Chips and coolant fall from a lathe into the open intake of a belt conveyor, on a strip 160 mm wide and 1.2 m long. Design the skirt along the near side that leads them onto the belt and keeps them out of its side chain.

Take x from the knee end of the intake, y from the belt's centreline and z from the top of the casing's shoulder. The shoulder's inner edge is at y = 94 and runs from x = 0 to 1,292. There a ramp begins, rising at 14° to a tail whose top is at z = 30. Gussets on the shoulder prop the skirt at x = 6 and 700.

The belt's wings reach z = -9, with inner faces at y = 97. Cleat tabs pass below the skirt, up to z = -17.4. The belt can lift 1.8 mm and shift 1.4 mm sideways.

The machine leaves room up to z = 48, and the tray's side is at y = 150. Operators reach in here. Yearly need: 300.

Two jobs meet in this strip: guarding the chain below the shoulder and catching chips above it. One 3 mm S235 sheet does both, laser cut and folded once.

The lower part is an upright lip against the shoulder's edge. It hangs to z = -12, which is 3 mm inside the wings. Cleat tabs on a lifted belt still pass more than 3 mm below it, and the wings stand 3 mm away sideways, more than the belt's 1.4 mm of shift.

Just above the shoulder the sheet leans outward by 50° from the vertical. Its rim is 114 mm from the centreline, so chips that miss the 160 mm strip still slide in. The fold also stiffens an edge 1.29 m long. I stop the rim at z = 23, below the tail's top, so that the skirt doesn't set the height of the intake.

At the tail end the flare runs on for 71 mm, with its lower edge cut to follow the ramp. The edges of rim and lip are broken for the operator's hands. Paint follows welding.

The part in FreeCAD (millimetres):

```python
"""Skirt near. Here y = 0 is the shoulder's inner edge, 94 from the belt's centreline. The far skirt is drawn first, with +y outward; mirrored, it is the near one, with -y outward."""

from math import cos, radians, sin, tan
import FreeCAD as App
import Part
from FreeCAD import Vector

WALL = 3
DEPTH = 102
INCLINE = 60
INTAKE_Z, HEAD_FLOOR = 104, 737  # undersides of the two level runs
CURVE_R = 175  # inside radius of the neck (upper curve) and the knee (lower curve)
NECK_X, TAIL_X, TAIL_R, RAMP = 403, 2450, 66, 14
RISER_SKIRT = 12
SKIRT_H = 23
SKIRT_RISE = 1
SKIRT_FLARE = 50
OUTER_R = CURVE_R + DEPTH
INCLINE_L = (HEAD_FLOOR - INTAKE_Z - (CURVE_R + OUTER_R) * (1 - cos(radians(INCLINE)))) / sin(radians(INCLINE))
KNEE = (NECK_X + (CURVE_R + OUTER_R) * sin(radians(INCLINE)) + INCLINE_L * cos(radians(INCLINE)), INTAKE_Z + OUTER_R)
RAMP_L = (TAIL_R * (1 + cos(radians(RAMP))) - DEPTH) / sin(radians(RAMP))
RAMP_X = TAIL_X - TAIL_R * sin(radians(RAMP)) - RAMP_L * cos(radians(RAMP))


def toward(point, heading, length):
    return point[0] + length * cos(radians(heading)), point[1] + length * sin(radians(heading))


FOLD_CENTRE = (WALL, SKIRT_RISE)
SKIRT_FOLD = toward(FOLD_CENTRE, 180 - SKIRT_FLARE, WALL)
SKIRT_L = (SKIRT_H - SKIRT_FOLD[1] - WALL * sin(radians(SKIRT_FLARE))) / cos(radians(SKIRT_FLARE))


def make_skirt_far():
    """A lip that laps down inside the wings, and a flare whose end runs up the tail ramp."""
    length, rim = RAMP_X - KNEE[0], toward(SKIRT_FOLD, 90 - SKIRT_FLARE, SKIRT_L)

    inner = [Vector(0, *toward(FOLD_CENTRE, 180 - turn, WALL)) for turn in (0, SKIRT_FLARE / 2, SKIRT_FLARE)]
    outer = [Vector(0, *toward(FOLD_CENTRE, 180 - turn, 2 * WALL)) for turn in (0, SKIRT_FLARE / 2, SKIRT_FLARE)]
    foot_inner, foot_outer = Vector(0, 0, -RISER_SKIRT), Vector(0, -WALL, -RISER_SKIRT)
    section = Part.Wire([
        Part.LineSegment(foot_inner, inner[0]).toShape(),
        Part.Arc(*inner).toShape(),
        Part.LineSegment(inner[2], outer[2]).toShape(),
        Part.Arc(*reversed(outer)).toShape(),
        Part.LineSegment(outer[0], foot_outer).toShape(),
        Part.LineSegment(foot_outer, foot_inner).toShape(),
    ])
    lip = Part.Face(section).extrude(Vector(length, 0, 0))

    end = length + (rim[1] - WALL) / tan(radians(RAMP))
    outline = [(0, 0), (length, 0), (end, SKIRT_L - WALL), (end, SKIRT_L), (0, SKIRT_L), (0, 0)]
    points = [Vector(x, *toward(SKIRT_FOLD, 90 - SKIRT_FLARE, up)) for x, up in outline]
    normal = Vector(0, -cos(radians(SKIRT_FLARE)), sin(radians(SKIRT_FLARE)))
    flare = Part.Face(Part.makePolygon(points)).extrude(normal * WALL)
    return lip.fuse(flare).removeSplitter()


part = make_skirt_far()

result = part.mirror(Vector(0, 0, 0), Vector(0, 1, 0))
Part.show(result)
```
